A small board of lamps and switches stands at a slant above a robot's processor card, and this part joins the two. The datum is the card's top face below the upper board's front fixing hole, with x to the right and y to the rear. That hole's underside is at (0, 0, 9.8) and the rear hole's at (3.7, 38.7, 12.4). Across this line the board falls 7.4° to the right. Both boards are 1.6 mm thick, and the upper one's fixing holes are 2.4 mm. The card can be drilled where needed, except under a 23 mm square processor package that lies between the two holes and must not be touched. Fingers press the eight switches, which stand in a row 42 mm long from beside one hole to beside the other, 13 mm to the right of the hole line, with about 5 N. Indoor use; 25 are needed a year.

The compound slant would need an angled set-up on a mill. Sintered from PA12 powder it costs nothing extra, and 25 a year justify no tool.

Two feet, each 11 × 6 mm with round ends, stand under the upper board's holes and leave about 33 mm between them for the processor. One flat cut at the board's angle forms both tops. A 3 × 3 mm bar joins them just under the board, so the part is handled and screwed down as one piece.

Each foot takes one 2.2 × 6.5 mm tapping screw from below and one from above, in 1.7 mm pilot holes 6 mm deep. The front foot is only 9.8 mm high, so holes in line would run into each other; they are set 5 mm apart sideways instead. The feet extend to the right, under the side where the switches are pressed, which brings the support to about 5 mm from the switches beside them. The switches midway are up to 16 mm from the nearer foot; there the board itself carries the finger's load across.

CAD program (CadQuery, mm):

```python
"""Saddle. Two feet and a bar that bridge the processor and carry the top board at its slant.
The origin is on the card's top face at the robot's middle; the brief's datum lies at (1.2, -13.6, 0)."""

import cadquery as cq

BOARD_T = 1.6
BASE_Z = 21
LOWER_SPACER = 15
MIDDLE_SPACER = 15
UPPER_SPACER = 12
THIN_NUT_H = 1.8
GAPS = (LOWER_SPACER, MIDDLE_SPACER + THIN_NUT_H, UPPER_SPACER)
SENSOR_Z = BASE_Z + BOARD_T + GAPS[0]
INTERFACE_Z = SENSOR_Z + BOARD_T + GAPS[1]
CARD_Z = INTERFACE_Z + BOARD_T + GAPS[2]
TOP_L = 70
TOP_AT, TOP_TILT = (-0.5, -31.5, 79.8), (4.5, 7, -5.5)  # the middle of its front edge; pitch, roll and turn
SADDLE_ROWS, SADDLE_W, SADDLE_REACH, SADDLE_BAR = (18, 57), 6, 5, 3
SADDLE_PILOT = 1.7
SADDLE_DEPTH = 6

CARD_TOP = CARD_Z + BOARD_T

slant = (
    cq.Location((TOP_AT[0], TOP_AT[1], TOP_AT[2] - CARD_TOP))
    * cq.Location((0, 0, 0), (1, 0, 0), TOP_TILT[0])
    * cq.Location((0, 0, 0), (0, 1, 0), TOP_TILT[1])
    * cq.Location((0, 0, 0), (0, 0, 1), TOP_TILT[2])
)
SADDLE_TOPS = [(slant * cq.Location((0, y, 0))).toTuple()[0] for y in SADDLE_ROWS]
SADDLE_FEET = [(top[0] + SADDLE_REACH, top[1]) for top in SADDLE_TOPS]

board = cq.Plane(slant)
bar = (
    cq.Workplane(board)
    .center(0, sum(SADDLE_ROWS) / 2)
    .rect(SADDLE_BAR, SADDLE_ROWS[1] - SADDLE_ROWS[0])
    .extrude(-SADDLE_BAR)
)
above = cq.Workplane(board).rect(3 * TOP_L, 3 * TOP_L).extrude(TOP_L)
top_pilots = (
    cq.Workplane(board)
    .pushPoints([(0, y) for y in SADDLE_ROWS])
    .circle(SADDLE_PILOT / 2)
    .extrude(-SADDLE_DEPTH)
)
foot_pilots = (
    cq.Workplane("XY")
    .pushPoints(SADDLE_FEET)
    .circle(SADDLE_PILOT / 2)
    .extrude(SADDLE_DEPTH)
)

saddle = (
    cq.Workplane("XY")
    .pushPoints([(x - SADDLE_REACH / 2, y) for x, y in SADDLE_FEET])
    .slot2D(SADDLE_REACH + SADDLE_W, SADDLE_W)
    .extrude(TOP_L / 3)
    .union(bar)
    .cut(above)
    .cut(top_pilots)
    .cut(foot_pilots)
)

result = saddle
```
